An adapter joins a NEMA 23 stepper to a worm gearbox, seals the worm shaft and holds its bearing in. Datum: the motor's face, on the worm's axis.
- Motor: 57 mm square, pilot 38.1 x 1.6 mm, four M5 screws on a 47.14 mm square, entering from the motor's side; 1.89 N m, 1.1 kg.
- Gearbox: joint face at 11 mm, bore 37 mm, three M5 threads at 24.5 mm radius, one straight up. Nothing may stand proud of the motor's face.
- Bearing 37 mm across, its face at 16 mm, with a 0.3 mm shim ring (32 mm bore) before it. The worm pushes up to 1 kN toward the motor.
- Shaft journal 20 mm; seal 20 x 30 x 7.
- The base plate lies 30.5 mm below the axis.
- Oil inside, mist outside. Yearly need: 2,000.

Two screw patterns share one small face, so the gearbox screws go in first, their 5 mm heads sunk in counterbores 5.5 mm deep. The motor then bolts over them into four M5 threads, 9 mm long.

Die-cast A380 suits the pocketed shape at this volume. The plate is 60 mm square and 9 mm thick. A ring pocket 5.5 mm deep thins it to 3.5 mm between the screw bosses, and three shallow notches let the pocket drain past the motor's sides.

One turned bore takes the motor's pilot, the seal and a 25 mm lip that stops the seal.

The 36.97 mm spigot ends at 15.7 mm and presses on the shim. A 1 mm relief of 32.5 mm keeps it off the bearing's inner ring. The 1 kN thrust puts 333 N on each gearbox screw. An O-ring groove in the spigot seals the joint.

The model, in FreeCAD:

```python
"""Motor flange. NEMA 23 face: pilot 38.1, four M5 on a 47.14 square."""

import FreeCAD as App
import Part
from FreeCAD import Vector
from math import cos, radians, sin, tan

LEAD_IN = 0.5
DRAFT = 1
CORE_DRAFT = 2
CAST_STOCK = 0.4
CLEAR = {2.5: 2.9, 4: 4.5, 5: 5.5, 6: 6.6, 8: 9}
BARREL_R = 22
INPUT_Y = -44
EAR_R = 5
FLANGE_PCR = 24.5
FLANGE_ANGLES = (90, 210, 330)
IN_BEARING = (20, 37, 9)
IN_SEAL = (20, 30, 7)
IN_BEARING_Y = -39
SHIM_T = 0.3  # picked 0.02 over the measured gap, so that the gearbox screws preload the bearing
GLAND_W = 2
GLAND_DEPTH = 1.2
FLANGE_GLAND_Z = 12.4
SLIP_FIT = 0.03
MOTOR_Y = -55
MOTOR_HOLES = 47.14
MOTOR_PILOT = 38.1
FLANGE_W, FLANGE_T, FLANGE_CORNER = 60, 9, 5
FLANGE_PAD, FLANGE_END = INPUT_Y - MOTOR_Y, IN_BEARING_Y - SHIM_T - MOTOR_Y
FLANGE_RECESS, FLANGE_SEAL_Z, FLANGE_LIP_D, FLANGE_RELIEF_D = 2, 13, 25, 32.5
FLANGE_SINK_D, FLANGE_SINK, FLANGE_POCKET = 9, 5.5, (21.5, 27, 5.5)
DRAIN_R, DRAIN, DRAIN_DEPTH, DRAIN_ANGLES = 26.9, (4, 7), 1.5, (0, 180, 270)  # notches that open past the motor's sides
Z_AXIS = Vector(0, 0, 1)


def polar(r, angle):
    return r * cos(radians(angle)), r * sin(radians(angle))


def corners(x, y):
    return [(-x, -y), (x, -y), (x, y), (-x, y)]


def slope(length, angle=DRAFT):
    return length * tan(radians(angle))


def stepped(start, steps, inside=False, edge=LEAD_IN):
    """(r, z) along a shaft or bore of steps (diameter, end), with a lead-in on each edge."""
    way, points = -1 if inside else 1, []
    for k, (d, end) in enumerate(steps):
        r = d / 2
        before = min(edge, way * (r - steps[k - 1][0] / 2)) if k else edge
        after = min(edge, way * (r - steps[k + 1][0] / 2)) if k + 1 < len(steps) else edge
        points += [(r - way * before, start), (r, start + before)] if before > 0 else [(r, start)]
        points += [(r, end - after), (r - way * after, end)] if after > 0 else [(r, end)]
        start = end
    return [p for k, p in enumerate(points) if not k or abs(p[0] - points[k - 1][0]) + abs(p[1] - points[k - 1][1]) > 1e-6]


def revolved(points):
    """Round piece from a closed outline of (r, z)."""
    wire = Part.makePolygon([Vector(r, 0, z) for r, z in [*points, points[0]]])
    return Part.Face(wire).revolve(Vector(0, 0, 0), Z_AXIS, 360)


def section(outer, inner=None):
    """Half section of a round piece between two runs of (r, z); solid if there is no inner one."""
    return [*outer, *(inner or [(0, outer[0][1]), (0, outer[-1][1])])[::-1]]


def rounded_rectangle(width, length, r, z):
    centres = corners(width / 2 - r, length / 2 - r)
    arcs = [Part.makeCircle(r, Vector(x, y, z), Z_AXIS, a, a + 90) for (x, y), a in zip(centres, (180, 270, 0, 90))]
    edges = []
    for k, arc in enumerate(arcs):
        following = arcs[(k + 1) % 4]
        edges += [arc, Part.makeLine(arc.Vertexes[-1].Point, following.Vertexes[0].Point)]
    return Part.Wire(edges)


def tapered_block(width, length, r, z, height, taper):
    """Rounded block that narrows upwards by the taper angle on each side."""
    inset = slope(height, taper)
    bottom = rounded_rectangle(width, length, r, z)
    top = rounded_rectangle(width - 2 * inset, length - 2 * inset, r - inset, z + height)
    return Part.makeLoft([bottom, top], True, True)


FLANGE_SCREWS = [polar(FLANGE_PCR, a) for a in FLANGE_ANGLES]
MOTOR_SCREWS = corners(MOTOR_HOLES / 2, MOTOR_HOLES / 2)


def gland(d, z):
    """The groove of an O-ring in a spigot of diameter d."""
    return revolved(section([(d / 2 + 1, z), (d / 2 + 1, z + GLAND_W)], [(d / 2 - GLAND_DEPTH, z), (d / 2 - GLAND_DEPTH, z + GLAND_W)]))


FLANGE_SPIGOT = IN_BEARING[1] - SLIP_FIT
FLANGE_BORE = stepped(0, [(MOTOR_PILOT + 0.05, FLANGE_RECESS), (IN_SEAL[1], FLANGE_SEAL_Z), (FLANGE_LIP_D, FLANGE_END - 1), (FLANGE_RELIEF_D, FLANGE_END)], inside=True, edge=0.3)


def flange_casting():
    inner, outer, depth = FLANGE_POCKET
    casting = tapered_block(FLANGE_W, FLANGE_W, FLANGE_CORNER, -CAST_STOCK, FLANGE_T + CAST_STOCK, DRAFT * 1.5)
    lean = slope(depth, 2 * CORE_DRAFT)
    casting = casting.cut(revolved([(inner, -CAST_STOCK), (outer, -CAST_STOCK), (outer - lean, depth), (inner + lean, depth)]))
    for x, y in FLANGE_SCREWS:
        base = Vector(x, y, -CAST_STOCK)
        boss = Part.makeCone(FLANGE_SINK_D / 2 + 2, FLANGE_SINK_D / 2 + 2 + lean, depth + 1, base)
        boss = boss.common(Part.makeCylinder(outer + 1, 2 * FLANGE_T, Vector(0, 0, -FLANGE_T)))
        casting = casting.fuse(boss).removeSplitter()
        casting = casting.cut(Part.makeCone(FLANGE_SINK_D / 2 - CAST_STOCK, FLANGE_SINK_D / 2 - CAST_STOCK - lean, FLANGE_SINK, base))
    for angle in DRAIN_ANGLES:
        drain = tapered_block(*DRAIN, 1, -CAST_STOCK, DRAIN_DEPTH + CAST_STOCK, 2 * CORE_DRAFT)
        drain.translate(Vector(DRAIN_R, 0, 0))
        drain.rotate(Vector(0, 0, 0), Z_AXIS, angle)
        casting = casting.cut(drain)
    rise = FLANGE_PAD - FLANGE_T + CAST_STOCK
    barrel = Part.makeCone(BARREL_R + 0.2, BARREL_R, rise, Vector(0, 0, FLANGE_T))
    ears = [Part.makeCone(EAR_R, EAR_R - 0.2, rise, Vector(x, y, FLANGE_T)) for x, y in FLANGE_SCREWS]
    spigot = FLANGE_SPIGOT / 2 + CAST_STOCK
    neck = revolved(section([(spigot + 0.2, FLANGE_PAD), (spigot, FLANGE_END + CAST_STOCK)]))
    casting = casting.multiFuse([barrel, *ears, neck]).removeSplitter()
    pilot, seal, lip = MOTOR_PILOT / 2 - CAST_STOCK, IN_SEAL[1] / 2 - CAST_STOCK, FLANGE_LIP_D / 2 - CAST_STOCK
    core = [(pilot, -CAST_STOCK), (pilot - 0.2, FLANGE_RECESS - CAST_STOCK), (seal, FLANGE_RECESS - CAST_STOCK), (seal - 0.6, FLANGE_SEAL_Z - CAST_STOCK),
            (lip, FLANGE_SEAL_Z - CAST_STOCK), (lip - 0.3, FLANGE_END + CAST_STOCK)]
    return casting.cut(revolved(section(core)))


turned = [(FLANGE_W, 0), (FLANGE_W, FLANGE_PAD), (FLANGE_SPIGOT / 2, FLANGE_PAD), (FLANGE_SPIGOT / 2, FLANGE_END - 0.3), (FLANGE_SPIGOT / 2 - 0.3, FLANGE_END)]
flange = flange_casting().common(revolved(section(turned, FLANGE_BORE)))
flange = flange.cut(gland(IN_BEARING[1], FLANGE_GLAND_Z))
for x, y in FLANGE_SCREWS:
    flange = flange.cut(Part.makeCylinder(FLANGE_SINK_D / 2, FLANGE_SINK + 1, Vector(x, y, -1)))
    flange = flange.cut(Part.makeCylinder(CLEAR[5] / 2, FLANGE_END + 2, Vector(x, y, -1)))
for x, y in MOTOR_SCREWS:
    flange = flange.cut(Part.makeCylinder(2.5, FLANGE_END + 2, Vector(x, y, -1)))

result = flange.removeSplitter()
Part.show(result)
```
